Bare hard plastic slips in a damp hand, so each of the two handles of a pet nail clipper needs a soft cover for the fingers and palm, which makes 600,000 a year. Measured from the blade pivot, with y along the handle and x outward, the handle's hard core has its outer edge at x = 16.5 at y = 35, 19.4 at y = 61 and 17.7 at y = 77; it is 8 mm thick, thinning to 7 mm at the tail, and has five 7.2 x 2.5 mm slots in each face, centred between y = 41 and 80, which reach down to the blade's steel tang. A gate boss on the core's outer edge, 3 mm across at its tip, rises to x = 20.7 at y = 56.8. The bare handle at either end, y = 24 and y = 90, is 12 and 11.4 mm thick, with its outer edge at x = 20.7 and 17.2, and the cover must run flush into it, stay within x = 25, and hold under a 100 N squeeze.

A cover that is slid on could creep under 100 N, so this one is moulded over the core as a second shot. TPE of about 60 Shore A is soft to the hand and can be had in grades that bond to polypropylene. It also fills the core's slots, which key it if the bond weakens.

The wall is about 2 mm over the core's outer edge and faces, so the outside continues the bare handle at both ends. The gate boss lies under a rib, which leaves 1.1 mm over it. The cover wraps the outer side and stops at a curved seam on each face, leaving the inner side hard.

Five rounded ribs at 8.6 mm pitch stand 0.6 mm proud, with an oval pad of 12.4 x 7.2 mm at y = 36 for the thumb. All of them are widest at mid-thickness, where the mould parts, so they draw without undercuts. The widest point is x = 22.

The part in CadQuery (millimetres):

```python
"""Grip."""

from math import hypot, radians, tan
import cadquery as cq

HALF_T, DRAFT = 6, 2  # half the handles' thickness, and their draft
BLADE_T = 2.3
TANG = [(17.3, 19, 3), (14.6, 28, 10), (14.6, 38, 30), (17.2, 59, 40), (14.2, 83, 30), (13.8, 96, 1.8), (10, 96, 1.8),
        (9.4, 85, 30), (11.8, 59, 40), (5.5, 29, 2), (7.6, 26, 2), (7.6, 16, 2)]
HANDLE = [
    (8, -2, 15.7, 6, 0.5, 3.5), (21, -2, 19.9, 6, 0.5, 3.5), (23.7, -0.6, 20.7, 6, 0.5, 3.5), (27, 1.5, 19.8, 6, 0.8, 4),
    (30, 3, 18.9, 6, 1.5, 4.5), (36, 5, 18.4, 6, 1.8, 5), (43, 6.6, 19.2, 6, 1.8, 5.5), (52, 7.7, 20.8, 6, 1.8, 5.5),
    (61, 8, 21.4, 6, 1.8, 5.5), (70, 7.4, 20.8, 6, 1.8, 5.5), (79, 6, 19.3, 6, 1.8, 5.5), (85, 5.2, 18.2, 6, 2, 5),
    (90, 6, 17.2, 5.7, 2.2, 4.5), (95, 7.8, 16.2, 5.2, 2.4, 3.8), (98.5, 9.3, 15.2, 4.5, 2.2, 2.9),
    (100.8, 10.6, 14.1, 3.2, 1.4, 1.6), (101.8, 11.8, 13, 1.2, 0.5, 0.5)]
SPINE = [  # the handle's core inside the grip
    (22, 8, 17.5, 4, 0.5, 2), (35, 8, 16.5, 4, 0.5, 2), (46, 8, 17.8, 4, 0.5, 2.5), (61, 8, 19.4, 4, 0.5, 2.5),
    (77, 8, 17.7, 3.8, 0.5, 2.5), (92, 8, 15.2, 3.5, 0.5, 2.5)]
KEY_SIZE = (7.2, 2.5)  # slots in the spine, at (x, y, angle), left by the pins that hold the tang in the mould
KEYS = [(13.1, 41.5, 82), (14.3, 51, 84), (14.8, 60.5, 90), (13.7, 70, 101), (12.2, 79.5, 90)]
GATE_AT, GATE_D = (20.7, 56.8), 3  # a boss on the spine, under a rib of the grip
SEAM = [(24, 23.6), (19, 24.3), (14, 27.2), (11.4, 30.5), (10.3, 35), (11, 41), (12, 48), (12.7, 58), (12.2, 67),
        (10.8, 73.5), (9.5, 79.5), (10.9, 84.1), (14, 87.6), (18, 89.7), (24, 90.2)]
SEAM_DRAFT = 0.98  # the seam's size at the parting, as a share of its size outside
RIB = [(4.1, 0, 4), (0, 5.7, 1.8), (-4.1, 0, 4), (0, -5.7, 1.8)]  # a rounded diamond, seen from the side
RIB_H, RIB_ROOT, RIB_FIRST, RIB_PITCH, RIBS = 0.6, 15, 48.2, 8.6, 5
PAD_SIZE, PAD_Y = (12.4, 7.2), 36.3


def outline(corners):
    """A face from corners (x, y, radius)."""
    face = cq.Face.makeFromWires(cq.Wire.makePolygon([cq.Vector(x, y, 0) for x, y, _ in corners], close=True))
    for x, y, radius in corners:
        face = face.fillet2D(radius, [v for v in face.Vertices() if abs(v.X - x) + abs(v.Y - y) < 1e-6])
    return face


def make_tang():
    """The blade's tang, buried in the handle's core; the grip's keys end on it."""
    return cq.Workplane(obj=cq.Solid.extrudeLinear(outline(TANG), cq.Vector(0, 0, -BLADE_T)))


def cross_section(y, inner, outer, half, inner_r, outer_r):
    """A rounded section across a handle, drafted both ways from the parting."""
    lean = half * tan(radians(DRAFT))
    points = [(inner, 0), (inner + lean, -half), (outer - lean, -half), (outer, 0), (outer - lean, half), (inner + lean, half)]
    face = cq.Face.makeFromWires(cq.Wire.makePolygon([cq.Vector(x, y, z) for x, z in points], close=True))
    for x, radius in ((inner + lean, inner_r), (outer - lean, outer_r)):
        face = face.fillet2D(radius, [v for v in face.Vertices() if abs(v.X - x) + abs(abs(v.Z) - half) < 1e-6])
    return face.outerWire()


def smooth(rows, count):
    """Rows at even steps, on curves that pass through the given rows without overshoot."""
    steps = [hypot(b[0] - a[0], b[2] - a[2], b[3] - a[3]) for a, b in zip(rows, rows[1:])]
    rates = [[(q - p) / h for p, q in zip(a, b)] for a, b, h in zip(rows, rows[1:], steps)]
    slopes = [rates[0], *([2 * p * q / (p + q) if p * q > 0 else 0 for p, q in zip(a, b)] for a, b in zip(rates, rates[1:])), rates[-1]]
    for i in range(count):
        s, k = i * sum(steps) / (count - 1), 0
        while k < len(steps) - 1 and s > steps[k]:
            s, k = s - steps[k], k + 1
        t, h = s / steps[k], steps[k]
        yield [a + t * t * (3 - 2 * t) * (b - a) + h * t * (1 - t) * (p - t * (p + q))
               for a, b, p, q in zip(rows[k], rows[k + 1], slopes[k], slopes[k + 1])]


def lofted(rows, count):
    return cq.Workplane(obj=cq.Solid.makeLoft([cross_section(*row) for row in smooth(rows, count)]))


def seam(z, size):
    """The seam's closed outline at a height, scaled about the middle of its straight side."""
    x0, y0 = (SEAM[0][0] + SEAM[-1][0]) / 2, (SEAM[0][1] + SEAM[-1][1]) / 2
    points = [cq.Vector(x0 + size * (x - x0), y0 + size * (y - y0), z) for x, y in SEAM]
    return cq.Wire.assembleEdges([cq.Edge.makeSpline(points), cq.Edge.makeLine(points[-1], points[0])])


def grip_room():
    """All that lies outside the seam and round the spine; the grip keys into the spine's slots."""
    sections = [seam(-HALF_T - 1, 1), seam(0, SEAM_DRAFT), seam(HALF_T + 1, 1)]
    gate = cq.Solid.makeCone(GATE_D / 2, GATE_D, GATE_D, cq.Vector(*GATE_AT, 0), cq.Vector(-1, 0, 0))
    room = (
        cq.Workplane(obj=cq.Solid.makeLoft(sections, True))
        .cut(lofted(SPINE, 15))
        .cut(cq.Workplane(obj=gate))
    )
    for x, y, angle in KEYS:
        key = cq.Workplane("XY", origin=(x, y, 0)).slot2D(*KEY_SIZE, angle).extrude(HALF_T - 1, both=True, taper=-1)
        room = room.union(key)
    return room


def ribs(envelope):
    """Five ribs and the thumb pad, raised from the grip's outer side."""
    sketch = (
        cq.Sketch()
        .push([(RIB_FIRST + k * RIB_PITCH, 0) for k in range(RIBS)])
        .face(outline(RIB).outerWire())
        .reset()
        .push([(PAD_Y, 0)])
        .ellipse(PAD_SIZE[0] / 2, PAD_SIZE[1] / 2)
        .reset()
    )
    return (
        cq.Workplane("YZ", origin=(RIB_ROOT, 0, 0))
        .placeSketch(sketch)
        .extrude(10)
        .intersect(envelope.translate((RIB_H, 0, 0)))
    )


envelope = lofted(HANDLE, 44)  # the outside of handle and grip together

result = envelope.union(ribs(envelope)).intersect(grip_room()).cut(make_tang())
```
